- Two for each robot, 1,200 a year.
- Task: seal a flat belt cover on the side of a robot's wrist against coolant splash, oil mist and chips. Gear oil may reach it from inside if a shaft seal leaks.
- Datum: the wrist's bend axis, x forward.
- Cover: from x = −293 to +66 mm and 132 mm high. The front end is a half circle of 66 mm radius; the rear corners have 40 mm radius.
- The cover's flat rim is 22 mm wide. The wrist's face is flat and machined.
- Thirteen M5 screws pass through the rim, at most 67 mm apart.
- When tightened, the cover sits 1.25 mm off the wrist's face.
- The covers come off for belt service.

Coolant outside and perhaps gear oil inside call for a rubber that stands both, so I choose FKM. A flat ring needs no mould: it is punched from sheet with a steel-rule die. It must not be laser-cut, as burning FKM gives off hydrogen fluoride, which is poisonous.

The sheet is 1.5 mm thick. In the 1.25 mm gap it is squeezed by 17 %, enough to follow two machined faces. Rubber keeps its volume, so the 21.5 mm band then spreads to as much as 25.8 mm, about 2.1 mm on each side.

The outer edge lies 0.5 mm inside the cover's, so no rubber is caught when the cover goes on. But that is too little once the screws are tight: the rubber can then stand out by 1.6 mm. Before the gasket is made, its outer edge must be moved to 2.5 mm inside the cover's; the band is then 19.5 mm wide, spreads by 2 mm on each side and stays hidden. The window follows the inner edge of the rim, so the band as drawn is 21.5 mm wide and carries nearly the whole rim. Thirteen holes of 5.5 mm let the M5 screws through. The screws also hold the soft ring in place while the cover is fitted.

The model, in CadQuery:

```python
"""Cover gasket."""

from math import cos, radians, sin
import cadquery as cq


def polar(r, angle):
    return (r * cos(radians(angle)), r * sin(radians(angle)))


def grid(us, vs):
    return [(u, v) for u in us for v in vs]


CLEAR = {3: 3.4, 4: 4.5, 5: 5.5, 6: 6.6, 8: 9, 10: 11, 12: 13.5, 16: 17.5, 20: 22}  # ISO 273 medium
GASKET = 1.5
COVER_REAR = -293
COVER_HALF = 66
COVER_CORNER = 40
COVER_RIM = 22
COVER_SPOTS = [*grid((-229, -162, -95, -28), (-54, 54)), *(polar(55, a) for a in (-62, 0, 62)), *grid((-281,), (-27, 27))]


def cover_outline(margin=0):
    """The cover's outline with every side moved inward by the margin."""
    rear = COVER_REAR + margin
    half = COVER_HALF - margin
    corner = COVER_CORNER - margin
    return (
        cq.Workplane("XY")
        .moveTo(0, -half)
        .threePointArc((half, 0), (0, half))
        .lineTo(rear + corner, half)
        .tangentArcPoint((rear, half - corner), relative=False)
        .lineTo(rear, corner - half)
        .tangentArcPoint((rear + corner, -half), relative=False)
        .close()
    )


window = cover_outline(COVER_RIM).extrude(GASKET)

result = (
    cover_outline(0.5)
    .extrude(GASKET)
    .cut(window)
    .faces(">Z")
    .workplane(origin=(0, 0, GASKET))
    .pushPoints(COVER_SPOTS)
    .hole(CLEAR[5])
)
```
